Where two links of a robot arm are screwed together, a ring of countersunk screws would collect dirt. It needs a cover.

- The screws lie in a round seat, 127 in diameter and 14 wide. Eight M4 heads and a dowel are sunk in its middle line.
- On one side the seat ends at a shoulder of 130 diameter. On the other, a link of 130 diameter turns, 1 mm beyond the seat's end. Nothing may rub on it.
- The cover may stand 1 mm proud of the 130.
- At the elbow, a hook-and-loop strap goes round the cover and holds the arm's hoses.
- A fitter must be able to take it off and put it back by hand, with the arm standing.
- Indoors, with dust and wiping cloths.
- Twenty a year.

An elastic ring needs no fastener of its own. Silicone stretches far enough to go on over the arm by hand, and returns to size.

The ring has a bore of 121, which is 6 less than the seat, so it stays about 5 % stretched and lies tight over the screw heads. Its outside is 125.5 when free. On the seat it grows to about 131.4, or 0.7 mm proud.

Its width of 13.6 draws in to 13.3 on the seat. That leaves about 0.4 mm at each end, and so 1.4 mm to the turning link. No shoulder stops the ring short of that link, so its grip alone must keep it there. A bore of 125.5 would be too weak for that. At its 1.2 % stretch, silicone of about 3 MPa pulls with 3 × 0.012 × 30.6 mm² = 1.1 N round the ring. That presses it on the seat with 2π × 1.1 = 7 N in all, so at a friction of 0.5 some 3.5 N slide it along. A wiping hand can do that. In a joint 30 K warmer, the silicone's own growth takes away two thirds of that stretch.

At 5 % the ring pulls with 3 × 0.05 × 30.6 = 4.6 N and presses with 29 N, so it holds against about 14 N. The warmer joint takes 0.8 of the 5 %, which leaves 12 N.

At twenty a year a mould isn't worth its price, and a plain ring can be cut from silicone sleeve.

The model, in FreeCAD:

```python
"""Large band. Covers and seals a port's screws. z = 0 is the seat's end at the turning link, and the shoulder lies at z = -14"""

import FreeCAD as App
import Part
from FreeCAD import Vector

BAND_W = 14
BAND_T = 1.5
BAND_STRETCH = 6  # a band is so much smaller than the seat that it grips
BAND_WALL = 2.25  # of the ring as cut, before it is stretched over the seat

# The end of a link that takes a spigot, held by a ring of radial screws under a band.
radius = 65
seat = radius - BAND_T

inner = 2 * seat - BAND_STRETCH
outer = inner + 2 * BAND_WALL
length = BAND_W - 0.4
z = 0.2 - BAND_W

ring = Part.makeCylinder(outer / 2, length, Vector(0, 0, z))
ring = ring.cut(Part.makeCylinder(inner / 2, length, Vector(0, 0, z)))

result = ring
Part.show(result)
```
